A benchtop plasma cleaner's vacuum chamber, 150 mm in bore, needs a door with at least 50 mm of clear view that opens with one hand and bears 2.3 kN of air in every oxygen plasma run. From its centre, the back meets a 222 x 212 mm flange with a 164.5 x 5.33 mm ring, 12 x 3 mm magnets 50 mm right and 92 mm up and down, and a metal sensor 95 mm right and 90 mm up; two hinges lie on the front, their pins 112 mm left, their M5 screws 99.5 mm left and 47.5 and 72.5 mm up and down. The window is an 80 x 8 mm quartz disc on a 66.3 x 3.53 mm ring and a 0.5 mm bed, held by a bezel with an M90 x 1.5 thread 9.5 mm deep; 200 doors are made a year.

Weight matters for a door moved with one hand: a solid blank of this size weighs 2.7 kg in aluminium and 7.9 kg in steel. I mill it from 6061-T6 plate, 223 mm square and 20 mm thick, and cut the window thread on a lathe.

The window sets the thickness. Its pocket is 11 mm deep, which leaves a 9 mm ledge round a 60 mm opening. A groove in the ledge, 2.2 mm deep under the 0.5 mm bed, squeezes the window's ring by 24% and leaves 6.8 mm of metal behind it. If the whole door were that thin, air would stress it to 1.24 × 0.101 × 85² / 6.8² = 20 MPa, roughly doubled at the opening, still far below yield.

A relief at the pocket's foot gives the threading tool a run-out. The back stays flat for ring and sensor, apart from two magnet pockets, 12.2 mm across and 3.2 mm deep. The hinge threads are blind and leave over 5 mm of metal.

CAD program (OpenSCAD, mm):

```openscad
// Door. The front face is z = 0.

$fn = 192;

eps = 0.01;
PITCH = 0.8;  // M5
AXIS_X = -126.5;
HINGE_THREAD = 13;
GROOVE = [4.7, 2.7];  // face groove for 3.53 cord: width, depth
DOOR_W = 223;
DOOR_T = 20;
DOOR_R = 2;
DOOR_EDGE = 1.5;
SIGHT = 60;
BEZEL_M = 90;
POCKET_H = 11;
RELIEF_W = 2.5;
RELIEF_D = 90.5;
WINDOW_RING = [66.3, 3.53];
WINDOW_BED = [76, 90, 0.5];  // a PTFE ring in the thread's relief keeps the quartz off the metal and stops the squeeze
WINDOW_Z = WINDOW_BED[2] - POCKET_H;
STRIP_GAP = 1;
HINGE_HOLES = 25;
HINGE_UP = 60;
HINGE_X = AXIS_X - (DOOR_W + STRIP_GAP) / 2;
CATCH_AT = [[50, -92], [50, 92]];  // facing magnets hold the door on its seal with 26 N
MAGNET_D = 12;
MAGNET_T = 3;
MAGNET_SEAT = MAGNET_D + 0.2;
MAGNET_DEEP = MAGNET_T + 0.2;

HINGE_SCREWS_Z = [for (h = [-HINGE_UP, HINGE_UP], s = [-1, 1]) h + s * HINGE_HOLES / 2];

module bore(d, z0, z1, at = [[0, 0]]) {
    for (p = at)
        translate([p[0], p[1], z0])
            cylinder(d = d, h = z1 - z0);
}

// Blind threads, with the core hole two pitches deeper.
module tap(places, d, depth) {
    bore(d, -depth, eps, places);
    bore(d - PITCH, -depth - 2 * PITCH, eps, places);
}

// A face groove for vacuum: the O-ring lies against its inner wall.
module ring_groove(ring, z) {
    rotate_extrude()
        translate([ring[0] / 2, z - GROOVE[1]])
            square(GROOVE);
}

// The plate, with round corners and a chamfer around the front face.
module plate() {
    c = DOOR_W / 2 - DOOR_R;
    hull()
        for (x = [-c, c], y = [-c, c])
            translate([x, y, -DOOR_T]) {
                cylinder(r = DOOR_R, h = DOOR_T - DOOR_EDGE);
                translate([0, 0, DOOR_T - DOOR_EDGE])
                    cylinder(r1 = DOOR_R, r2 = DOOR_R - DOOR_EDGE, h = DOOR_EDGE);
            }
}

difference() {
    plate();
    bore(SIGHT, -DOOR_T - eps, eps);
    bore(BEZEL_M, -POCKET_H, eps);
    bore(RELIEF_D, -POCKET_H, RELIEF_W - POCKET_H);
    ring_groove(WINDOW_RING, WINDOW_Z);
    tap([for (y = HINGE_SCREWS_Z) [HINGE_X + HINGE_HOLES / 2 - AXIS_X, y]], 5, HINGE_THREAD);
    bore(MAGNET_SEAT, -DOOR_T - eps, MAGNET_DEEP - DOOR_T, CATCH_AT);
}
```
